An impeller, a heater and a perforated plate work together to blow hot air down on circuit boards. Design the box that joins them. An oven has three, which makes 1200 a year.

Datum: the fan's axis, and z = 0 on the plate's upper face. The plate is 260 x 326, comes off downward for washing, and has M4 clearance holes at x = ±122, y = ±130. The heater lies round z = 20 and reaches in through the rear wall. The impeller is 150 across and turns between z = 55 and 77. It draws from above, and its blades begin at a diameter of 86.

Flat steel walls stand at y = ±164.2, and the box is welded to them. The roof is at z = 104.2. Walls at x = ±146.7 bound the zone. About 60 m³ of air an hour must get back from under the plate to the impeller's top. Air at 300 °C with flux vapour.

The walls in front and behind can close the box, so it needs only a top, two ends and two lips. That is a single strip of 304, 0.8 thick, folded four times and 328.4 long. The open sides also let the heater's legs in.

The box is 260 long. That leaves at least 16.7 mm at each end for returning air: 2 x 16.7 x 328 = 10,950 mm². The inlet in the top is 84 across, or 5540 mm², so the gaps don't choke it. At 60 m³/h the air enters at 3 m/s. The inlet is just smaller than the blades' inner circle, so air enters inside the blades.

The box is 81 high. Its top then runs 3.2 above the blades and limits the leak back over them, and 23 mm stay free above.

The lips turn inward by 15. Each has two 6 mm holes for M4 weld nuts, so the plate's screws go in from below.

CAD program (CadQuery, mm):

```python
"""Upper zone box."""

import cadquery as cq

THIN = 0.8  # the sheet's thickness
PLATE = 5
WELD_NUTS = {4: (6, 9, 3.5), 6: (8, 11, 5), 10: (12.5, 17, 8), 12: (14.8, 19, 10)}  # DIN 929: hole for the pilot, across flats, height
LINER_W = 330
UPPER_BOX_L = 260
UPPER_BOX_H = 81
UPPER_BOX_FLANGE = 15
UPPER_PLATE_SCREWS = [(side * (UPPER_BOX_L / 2 - 8), y) for side in (-1, 1) for y in (-130, 130)]
INLET_D = 84

lip = UPPER_BOX_L / 2 - UPPER_BOX_FLANGE

# folded sheet, open at both ends; bends have an inside radius of THIN
box = (
    cq.Workplane("XY")
    .box(UPPER_BOX_L, LINER_W - 2 * THIN, UPPER_BOX_H, centered=(True, True, False))
    .edges("|Y")
    .fillet(2 * THIN)
    .faces("|Y")
    .shell(-THIN)
)

# opening between the flanges
box = box.cut(cq.Workplane("XY").box(2 * lip, LINER_W, 2 * THIN, centered=(True, True, False)))

# inlet
box = box.cut(cq.Workplane("XY", origin=(0, 0, UPPER_BOX_H)).circle(INLET_D / 2).extrude(PLATE, both=True))

# weld nuts in the flanges
box = box.cut(cq.Workplane("XY").pushPoints(UPPER_PLATE_SCREWS).circle(WELD_NUTS[4][0] / 2).extrude(PLATE, both=True))

result = box
```
